Under the tail of a pool robot, a roller 36 mm across and 10.5 mm wide on a 4 mm pin 20 mm long must swing 10 degrees to a stop when the robot backs up, turned by the floor alone, so that it returns on another lane; this part carries it. With heights from the floor, the roller's pin lies at 19 mm, and the base offers a ceiling at 43 mm, an upright hole 7.1 mm across there and 6.5 mm at its top at 71.7 mm, and a curved slot 3.2 mm wide on a 14 mm radius behind the hole that allows the 10 degrees each way. The well is 29 mm wide, with 7.5 mm free ahead of the hole and 40 mm behind; the wheels' axle is 121 mm ahead, the roller takes 45 N on land, and 30,000 are needed a year.

The floor turns the fork only if its trail beats the friction of the pivot. I set the roller 15 mm behind the stem. The fork touches the ceiling by a 9 mm collar alone, with 1 mm of air over the rest of the crown. Collar and stem rub at an arm of about 7.5 mm together, half the trail. At the stop the robot's path has a radius of (121 + 15) / tan 10° = 0.77 m. The crown ends 5.6 mm ahead of the stem's axis for this: at 10 degrees its front corners, 9.5 mm to the side, reach 9.5 sin 10° + 5.6 cos 10° = 7.2 mm ahead, and the well leaves 7.5 mm, so they clear its wall by 0.3 mm and the peg sets the stop. With a crown 0.5 mm longer in front they would reach 7.66 mm and strike the wall at about 8.9 degrees, and the path would widen to 0.87 m.

Acetal slides well when wet. The stem tapers from the crown to 6.2 mm, matching the hole. On land, 45 N at 15 mm bends its root with about 23 MPa, which acetal bears. A screw hole in its top takes a washer that keeps it in, and a core from below evens the wall. A 3 mm peg runs in the curved slot as the stop.

The cheeks are about 3.5 mm thick, with holes tight on the roller's pin. It is moulded with its parting at the crown and a slide for those holes.

The model, in CadQuery:

```python
"""Castor fork. Going forward its roller runs clear. Going backward the jet tips the tail down, and it swings until its peg stops it at 10 degrees, which bends the path to 0.77 m radius.
Collar and stem rub at an arm of 7.5 mm together, half the trail that turns them."""

import math
import cadquery as cq

DRAFT = 0.6  # degrees, on ribs, bosses and tubes
LEAN = math.tan(math.radians(DRAFT))
PILOT_D = 2.35
ROLLER_R = 18
ROLLER_GAP = 11.5
ROLLER_PIN_D = 4
ROLLER_PIN_L = 20
CASTOR_TRAIL = 15
CASTOR_LIFT = 1
CROWN_Z, STEM_D, STEM_TOP, STOP_ARM, STOP_D = 42, 6.2, 72, 14, 3
COLLAR_D, CEILING_Z = 9, 43  # the fork bears on the base by this collar alone


def turned(*points, at=(0, 0)):
    """A body of revolution from its half section (radius, height)."""
    return (
        cq.Workplane("XZ", origin=(at[0], at[1], 0))
        .polyline(points)
        .close()
        .revolve(360, (0, 0, 0), (0, 1, 0))
    )


def post(d, tip, root, at=(0, 0)):
    """A drafted round post, d across at its tip."""
    wide = d / 2 + abs(root - tip) * LEAN
    return turned((0, tip), (d / 2, tip), (wide, root), (0, root), at=at)


def pilot(mouth, depth, lead=0.4):
    """A hole for a thread-forming screw, down from its mouth, with a lead-in; it narrows inward."""
    r = PILOT_D / 2
    return turned(
        (0, mouth + 0.1),
        (r + lead + 0.1, mouth + 0.1),
        (r, mouth - lead),
        (r - LEAN * depth, mouth - depth),
        (0, mouth - depth),
    )


def block(size, tip, root):
    """A drafted block or rib, of that size at its tip."""
    grow = abs(root - tip) * LEAN
    return (
        cq.Workplane("XY", origin=(0, 0, tip))
        .rect(size[0], size[1])
        .workplane(offset=root - tip)
        .rect(size[0] + 2 * grow, size[1] + 2 * grow)
        .loft(ruled=True)
    )


pin_z, half, front, back = ROLLER_R + CASTOR_LIFT, ROLLER_PIN_L / 2 - 0.7, -5.5, CASTOR_TRAIL + 5.5  # front: the crown's corners clear the well's wall at the stop

pin_hole = (
    cq.Workplane("YZ")
    .center(CASTOR_TRAIL, pin_z)
    .circle(ROLLER_PIN_D / 2 - 0.02)
    .extrude(15, both=True)
)

fork = (
    cq.Workplane("YZ")
    .moveTo(CASTOR_TRAIL - 4.6, pin_z - 3)
    .lineTo(front, CROWN_Z - 3)
    .lineTo(front - 0.1, CROWN_Z)
    .lineTo(back + 0.3, CROWN_Z)
    .lineTo(back, pin_z - 1)
    .threePointArc((CASTOR_TRAIL + 1, pin_z - 5.5), (CASTOR_TRAIL - 4.6, pin_z - 3))
    .close()
    .extrude(half + 1, both=True)
    .intersect(block((2 * half - 0.2, 60), 10, CROWN_Z))
    .cut(block((ROLLER_GAP - 0.4, 60), CROWN_Z - 3, 10))
    .union(post(COLLAR_D, CEILING_Z, CROWN_Z - 1))
    .union(post(STEM_D, STEM_TOP, CROWN_Z - 1))
    .union(post(STOP_D, CEILING_Z + 3, CROWN_Z - 1, (0, STOP_ARM)))
    .cut(pilot(STEM_TOP, 14))
    .cut(post(3, STEM_TOP - 16.5, CROWN_Z - 4))
    .cut(pin_hole)
)

result = fork
```
